Design the flat bottom screen of a disposable strainer that lets single cells through and stops rigid particles over 40 µm. It is laid in a mould, and a plastic frame is then injected round its edge. All sizes are centred on the mould's axis: the opening to be covered is 20.8 mm across, and the cavity's wall at the screen's level is 25.6 mm across. Nothing else locates the screen sideways, yet the plastic must hold its edge by 1 mm or more wherever it comes to lie. Melt arrives down four channels, 90° apart at the wall, and has to get past the edge to fill the space beneath. In use it meets water, buffers and 70% ethanol at 4 to 37 °C, and a blunt 10 mm plunger may press its centre with up to 10 N. The yearly need is 2,000,000.

The edge has two opposed jobs: it must reach the cavity's wall to centre the screen, yet leave the melt a way past. A round blank 24.9 mm across would centre well but leave only a 0.3 mm gap all round. I cut an octagon. Its corners, rounded to 4.5 mm, measure 24.9 mm across and keep it within about 0.4 mm of centre. Its flats, 23.7 mm across, face the four channels and leave about 0.9 mm for the melt.

The flats cover the opening's edge by 1.4 mm, and by just over 1 mm with the blank fully to one side.

The cloth is woven nylon with 40 µm openings and 38 µm threads, 0.08 mm thick. A heated steel-rule die blanks it from strip and seals the thread ends, so none come loose into the sample. The 10 N press puts 0.32 N straight down on each millimetre round the plunger; the cloth's strength is to be tested.

The model, in FreeCAD:

```python
"""Floor mesh."""

import math

import FreeCAD as App
import Part
from FreeCAD import Vector

FLOOR_R = 10.25  # of the opening once the frame has cooled and shrunk; 10.4 in the mould
MESH_T = 0.08  # two 38 um threads
DISC_LAP = 1.6  # of the flats in the cooled frame; 1.4 in the mould
DISC_SIDES = 8
DISC_CORNER = 4.5
DISC_R = FLOOR_R + DISC_LAP

# An octagon of woven nylon cloth: its corners centre it in the mould, and the melt passes its flats
# It is a little slack once the frame has shrunk round it, and is drawn flat, as cut
corner_r = DISC_R / math.cos(math.pi / DISC_SIDES)
corners = []
for i in range(DISC_SIDES):
    a = (2 * i + 1) * math.pi / DISC_SIDES
    corners.append(Vector(corner_r * math.cos(a), corner_r * math.sin(a), 0))
blank = Part.Face(Part.makePolygon(corners + corners[:1]))
disc = blank.extrude(Vector(0, 0, MESH_T))
upright = [e for e in disc.Edges if e.BoundBox.ZLength > MESH_T / 2]
disc = disc.makeFillet(DISC_CORNER, upright)

result = disc
Part.show(result)
```
